This is the last gear of a side brush drive in a robot vacuum: it takes the motor's torque out through the chassis floor to a brush that owners pull off by hand. Heights run toward the floor from the boss face of the motor plate.

- Support: a fixed 2 mm steel pin stands 5.1 mm above the boss. The chassis has a 6.2 mm hole from height 3.0 to 5.4, in a boss that leaves 3.0 mm for the teeth.
- Drive: an acetal pinion, 12 teeth, module 0.5, shift +0.3, 20°, spans heights -0.3 to 2.8 at 12.5 mm. The ratio is 3.17:1.
- Seal: a felt washer with a 6.2 mm hole lies at 5.4 to 6.4.
- Brush: its soft hub has a socket 3.76 mm square, 5 mm deep, starting at 6.4. It should grip by stretching.

The brush turns at 150 rpm with 0.03 N m, and 0.12 N m in a jam. Hair and grit lie outside the felt. Quantity: 200,000 a year, two per robot.

Gear, journal and brush peg are one acetal moulding, so no joint has to carry the brush's torque.

The pinion and the ratio call for 38 teeth of module 0.5. A shift of -0.3 suits the pinion's +0.3 at 12.5 mm centres. The teeth are 2.6 mm wide in the 3.0 mm space. A jam loads them with 120/9.5 = 12.6 N, about 32 MPa with a form factor of 0.3.

A 6 mm journal runs in the chassis hole, and a blind bore 2.1 mm wide and 5 mm deep runs on the pin, so the gear is guided at its teeth as well as in the floor. Because the bore is blind, it also traps the pin and gives dust no way in.

The peg is 4 mm square and 5 mm long, 0.24 mm over the hub's socket, so the hub stretches onto it. At 120 N mm its shear stress is 120/(0.208 × 4³) = 9 MPa. Its 0.4 mm chamfered tip finds the socket when the owner presses on a new brush.

The part in CadQuery (millimetres):

```python
"""Brush gear. With its journal and the square peg for the brush; its blind bore and the plate's keep its pin between them.
z = 0 is the teeth's face toward the motor plate, 0.2 above the plate's boss face; z runs toward the floor."""

import math
import cadquery as cq

DRAFT = 0.6
BRUSH_GEAR = (38, 0.5, -0.3, 2.6)
PRESSURE_ANGLE = 20
BACKLASH = 0.08
PIN_D = 2
PEG = 4


def polar(r, angle):
    return r * math.cos(math.radians(angle)), r * math.sin(math.radians(angle))


def bore(d, mouth, end, lead=0.4):
    """A hole for a pin or shaft, with its lead-in."""
    return (
        cq.Workplane("XZ")
        .polyline([(0, mouth), (d / 2 + lead, mouth), (d / 2, mouth + math.copysign(lead, end - mouth)), (d / 2, end), (0, end)])
        .close()
        .revolve(360, (0, 0), (0, 1))
    )


def teeth(spec, z0):
    """An involute spur wheel, standing on z0 with a tooth on +x."""
    count, module, shift, width = spec
    angle, pitch_r = math.radians(PRESSURE_ANGLE), count * module / 2
    base, root, tip = pitch_r * math.cos(angle), pitch_r - module * (1.25 - shift), pitch_r + module * (1 + shift)
    involute = lambda a: math.tan(a) - a
    half = lambda r: math.degrees((math.pi / 2 + 2 * shift * math.tan(angle) - BACKLASH) / count + involute(angle) - involute(math.acos(min(1, base / r))))
    foot = max(base, root)
    waist = 0.6 * foot + 0.4 * tip
    pitch = 360 / count
    at = lambda r, side, k: polar(r, k * pitch + side * half(r))
    outline = cq.Workplane("XY", origin=(0, 0, z0)).moveTo(*at(root, -1, 0))
    for k in range(count):
        outline = (
            outline.lineTo(*at(foot, -1, k))
            .threePointArc(at(waist, -1, k), at(tip, -1, k))
            .lineTo(*at(tip, 1, k))
            .threePointArc(at(waist, 1, k), at(foot, 1, k))
            .lineTo(*at(root, 1, k))
            .threePointArc(polar(root, (k + 0.5) * pitch), at(root, -1, k + 1))
        )
    return outline.close().extrude(width)


journal = cq.Workplane("XY", origin=(0, 0, BRUSH_GEAR[3])).circle(6 / 2).extrude(6 - BRUSH_GEAR[3])

peg = (
    cq.Workplane("XY", origin=(0, 0, 6))
    .rect(PEG, PEG)
    .extrude(11 - 6, taper=DRAFT)
    .faces(">Z")
    .edges()
    .chamfer(0.4)
)

result = teeth(BRUSH_GEAR, 0).union(journal).union(peg).cut(bore(PIN_D + 0.1, 0, 5))
```
